If a lift chain breaks, a rocking lever on the trolley swings out and hooks into the mast. Your part, fixed to the trolley's front face, limits the lever's swing both ways and houses the spring that throws it.

Datum: the lever's pivot axis, level, pointing forward. The lever's arm reaches 46.5 mm sideways, is 20 high and 8 thick, and its middle plane lies 58.5 in front of the trolley. It rests level, its upper edge 10 above the axis, pressing up with 260 N. It must be able to drop by 12°, when its lower corner is 19.5 below the axis. After a fall allow 5 kN downward there.

The spring is 8 across and 24 long as fitted, and presses the arm down 39 from the axis. Its force must be adjustable.

Room: 25 to 60 sideways from the axis, 50 down, 60 up, and 18 in front of the arm's middle plane. 300 a year.

Two stops and a spring seat on one arm suggest a fork: an upper and a lower jaw with the arm between them. It is one piece of 15 mm S235 plate, cut by laser and welded to the trolley by its rear edge.

The mouth opens from 10 above to 19.5 below the axis, so the level arm touches the upper jaw and the arm dropped by 12° the lower one. It is 22 deep, which leaves 7 mm before and behind the arm.

The lower jaw takes the fall. 5 kN acting 11 mm from its root is 55 N·m; at 20 high and 15 thick that gives 55 MPa.

The upper jaw is 34 high because it holds the spring: an 8.5 mm bore down to the mouth, threaded M10 for the top 14 mm. A 10 mm grub screw above the 24 mm spring ends flush and sets its force. The 15 mm plate leaves 2.5 mm beside that thread. The pocket is drilled and tapped in a jig.

The model, in build123d:

```python
"""Catch fork, drawn where it stands in the machine: x forward, y to the left, z up.

The lever, here called the anchor, pivots about the line y = 43, z = 306.7 along x. Its arm points to -y, with its middle plane at x = -40.
"""

from build123d import *

X, Y, Z = Vector(1, 0, 0), Vector(0, 1, 0), Vector(0, 0, 1)
PITCH = {3: 0.5, 4: 0.7, 5: 0.8, 6: 1, 8: 1.25, 10: 1.5, 12: 1.75, 16: 2}
REAR_X = -135
MAST_T = 3
TRACK_X = -80
CHAIN_PITCH = 9.525
CHAIN_X = -40
SPROCKET_Z = 140
TROLLEY_X = (REAR_X + MAST_T + TRACK_X) / 2
TROLLEY_T = 15
ANCHOR_Y = 43
ANCHOR_Z = SPROCKET_Z + 17.5 * CHAIN_PITCH
ANCHOR_ARM = 20
PAWL_SWING = 12
FORK_Y, FORK_T, FORK_JAWS, FORK_MOUTH = 4, 15, (20, 34), 22  # its jaws stop the anchor's arm both ways
PAWL_SCREW = 10


def at(point, axis=Z, x_dir=None):
    """A place whose z axis points along axis."""
    return Plane(point, x_dir=x_dir or (Y if abs(Vector(axis).X) > 0.9 else X), z_dir=axis).location


def outline(points, plane=Plane.XY, radius=0):
    """A polygon; a third number at a corner is its own radius."""
    with BuildSketch() as sketch:
        with BuildLine():
            Polyline([p[:2] for p in points], close=True)
        make_face()
        for p in points:
            if r := p[2] if len(p) > 2 else radius:
                fillet(sketch.vertices().sort_by_distance((*p[:2], 0))[0], r)
    face = sketch.face()
    return plane * (face if face.normal_at().Z > 0 else -face)


def tap_depths(d, depth):
    """A blind thread's tap drill, and how deep its full diameter goes."""
    return round(d - PITCH[d] + 0.04, 1), depth + 3 * PITCH[d]


ARM_REACH = ANCHOR_Y - FORK_Y + FORK_T / 2
FORK_ZS = (Vector(-ARM_REACH, -ANCHOR_ARM / 2).rotate(Axis.Z, PAWL_SWING).Y, ANCHOR_ARM / 2)  # the faces of its jaws
FORK_TOP = at((CHAIN_X, FORK_Y, ANCHOR_Z + FORK_ZS[1] + FORK_JAWS[1]))
PAWL_THREAD = PAWL_SCREW + 4

root, throat, tip = TROLLEY_X + TROLLEY_T / 2, CHAIN_X - FORK_MOUTH / 2, CHAIN_X + FORK_MOUTH / 2
low, high = (ANCHOR_Z + z for z in FORK_ZS)
with BuildPart() as fork:
    extrude(outline([(root, low - FORK_JAWS[0]), (tip, low - FORK_JAWS[0], 4), (tip, low), (throat, low, 4), (throat, high, 4), (tip, high), (tip, high + FORK_JAWS[1], 2), (root, high + FORK_JAWS[1])],
                    Plane.XZ.offset(-FORK_Y)), FORK_T / 2, both=True)
    with Locations(FORK_TOP):
        CounterBoreHole(tap_depths(PAWL_SCREW, 0)[0] / 2, PAWL_SCREW / 2, PAWL_THREAD, FORK_JAWS[1] + 1)

result = fork.part
```
